There's a hole in the top of the robot's first link, and it weakens the box just where we need it stiff. The link is a welded steel box with 6 mm top and bottom plates, 114 mm between its sides and 152 mm deep at the hole. The hole is a round-ended slot of 130 x 80 mm, lengthwise, through which a 76 x 72 mm circuit board goes in.

Design the piece that goes round this hole on top of the plate. It has to carry the link's twist past the opening, 1.6 kN m in work and 2.8 kN m when a pallet sticks. It also has to take a screwed lid against wood dust that fitters can open with one key. Cable glands leave 125 mm free along the link either side of the slot's middle. Quantity: 60 a year.

The slot takes 80 x 6 = 480 mm² out of the top plate at its middle, so the frame should put at least that back. A width of 112 mm keeps it on the top plate, but only 1 mm inside the joints with the link's sides, so their welds must be ground flush there before the frame goes on. It leaves 16 mm of frame on each side of the slot. At 15 mm thick, that is 2 x 16 x 15 = 480 mm².

That makes good the shear, but twist also bends the two strips beside the slot. The link's top and bottom plates are 146 mm apart, middle to middle, so 2.8 kN m pushes the top sideways with 2,800 / (2 x 0.146) = 9,600 N, or 4,800 N for each strip. The worst place is 35 mm from the slot's middle, where frame and plate together are 21 mm thick and 17.3 mm wide: 4,800 x 35 / (21 x 17.3² / 6) = 160 MPa, against the 235 MPa at which S235 yields. The link's sides help too, and aren't counted.

The opening copies the slot exactly. Its round ends have no corners where a crack could start, and they leave solid metal in the frame's own corners. The four M5 lid threads go there, at 146 x 88 mm, 12 mm in from the edges, so they don't cut into the narrow sides that carry the load.

The outline is 170 x 112 mm with 9 mm corners. It is laser-cut from S235, bevelled, tapped, and welded on round the outside and round the opening. The frame's opening lies flush with the slot's edge, and a square edge there would leave no corner for that inner weld. So the frame has a 4 mm bevel at 45 degrees round the opening's lower edge. The weld fills the bevel, which gives the narrow sides back their full 16 mm, and is ground flush, because the board's corners pass with less than 2 mm to spare. The 15 mm also lifts the lid's joint clear of dust lying on the link.

CAD program (CadQuery, mm):

```python
"""Lid frame. Welded on round its outside and round the opening, it carries the link's twist past the hole in the top plate."""

import cadquery as cq

LID = dict(long=170, wide=112, r=9, frame_t=15, screws=(146, 88))  # it lies on a welded frame of its own outline
LID_OPENING = (130, 80)  # round-ended, through frame and top plate
LID_BEVEL = 4  # round the opening's lower edge; the inner weld fills it and is ground flush

frame = (
    cq.Workplane("XY")
    .box(LID["long"], LID["wide"], LID["frame_t"], centered=(True, True, False))
    .edges("|Z")
    .fillet(LID["r"])
    .faces(">Z")
    .workplane()
    .slot2D(*LID_OPENING)
    .cutThruAll()
)
frame = frame.faces("<Z").wires(cq.selectors.LengthNthSelector(0)).edges().chamfer(LID_BEVEL)
frame = frame.faces(">Z").workplane().rarray(*LID["screws"], 2, 2).hole(5)

result = frame
```
